We need the upright that ties the head of a 1-ton hand arbor press to its base. Measure from where the flange's front face meets the base's deck, on the centre line.

- Flange: steel, 96 x 4.76 mm, ahead of this part. Its rear face rises straight for 94 mm, curves forward through 78° on a 61.76 mm radius, then runs straight to the head.
- Head: steel, flat rear face 71.85 mm ahead, 152.5 to 237.5 mm up.
- Boss: steel, 58 mm across, its crosswise axis 73.5 mm ahead and 195 mm up.
- Base: steel deck, flat to 129 mm behind.
- Labels, 51 x 31 and 31 x 15.5 mm: centred 25 mm behind, 166 to 224 mm up.

The ram's 9.81 kN acts 97 mm ahead and pushes the boss up. Overload may bend it, not break it. Indoors, damp hands. 1,500 a year.

This part carries the press force round the throat, and it has to bend before it breaks. That suits mild steel: S235 plate, 9.53 mm thick, laser cut and powder coated. It needs no bends, and both labels get a flat seat.

With the flange, the column is 110 mm deep at the top of the straight part. There 9,810 N x 137 mm to the section's centroid gives 50 MPa of bending at the back. The direct pull takes off 7, which leaves 43 MPa of compression.

The front edge follows the flange, so the two can be welded together. A round seat of 29 mm radius wraps 173° of the boss and takes its upward push along 88 mm of edge.

The back leans 6.5°, which lengthens the foot to 116 mm and spreads the moment over more weld. It runs into the 104 mm crown radius without a corner to concentrate stress.

CAD program (OpenSCAD, mm):

```openscad
// Web, drawn lying flat: x runs to the rear and y up. The origin lies at the foot of the throat,
// on one face of the plate, so the brief's centre line is at z = PLATE / 2.

$fn = 360;

SHEET = 4.76;
PLATE = 9.53;
BASE_H = 52;
MODULE = 2.5;
TEETH = 10;
SHIFT = 0.4;
PITCH_R = MODULE * TEETH / 2;
TIP_R = PITCH_R + MODULE * (1 + SHIFT);
RAM = 25;
RAM_X = 36;
AXIS_X = RAM_X + RAM / 2 + TIP_R - 2 * MODULE;
AXIS_Z = 247;
GUIDE = RAM + 0.1;  // width of the ram's channel in the head; GUIDE_D is its depth
GUIDE_D = RAM + 0.4;
HEAD_D = 38;
HEAD_X = RAM_X + GUIDE / 2 - GUIDE_D;
NOSE_X = HEAD_X + HEAD_D;
BOSS_D = 58;
THROAT = 97;
THROAT_X = RAM_X + THROAT;
FLANGE_RISE = 94;
FLANGE_R = 57;
FLANGE_SWEEP = 78;
FRAME_H = 319;
CROWN_X = 130.5;
CROWN_R = 104;
BACK_LEAN = 6.5;

crown = [CROWN_X - THROAT_X, FRAME_H - CROWN_R - BASE_H];
axis = [AXIS_X - THROAT_X, AXIS_Z - BASE_H];
nose = NOSE_X - THROAT_X;
wrap = acos(2 * (nose - axis.x) / BOSS_D);

// Points on an arc from angle a to angle b, both ends included
function arc(c, r, a, b) =
    let (n = ceil(abs(b - a) * $fn / 360))
    [for (i = [0:n]) let (t = a + (b - a) * i / n) c + r * [cos(t), sin(t)]];

module profile() {
    top = arc(crown, CROWN_R, BACK_LEAN, acos((nose - crown.x) / CROWN_R));
    heel = [top[0].x + top[0].y * tan(BACK_LEAN), 0];
    seat = arc(axis, BOSS_D / 2, wrap, -wrap);
    bend = arc([-FLANGE_R, FLANGE_RISE], FLANGE_R + SHEET, FLANGE_SWEEP, 0);
    lip = (bend[0].x - nose) / sin(FLANGE_SWEEP);

    polygon(concat(
        top,
        seat,
        [bend[0] + lip * [-sin(FLANGE_SWEEP), cos(FLANGE_SWEEP)]],
        bend,
        [[SHEET, 0], heel]
    ));
}

linear_extrude(PLATE) profile();
```
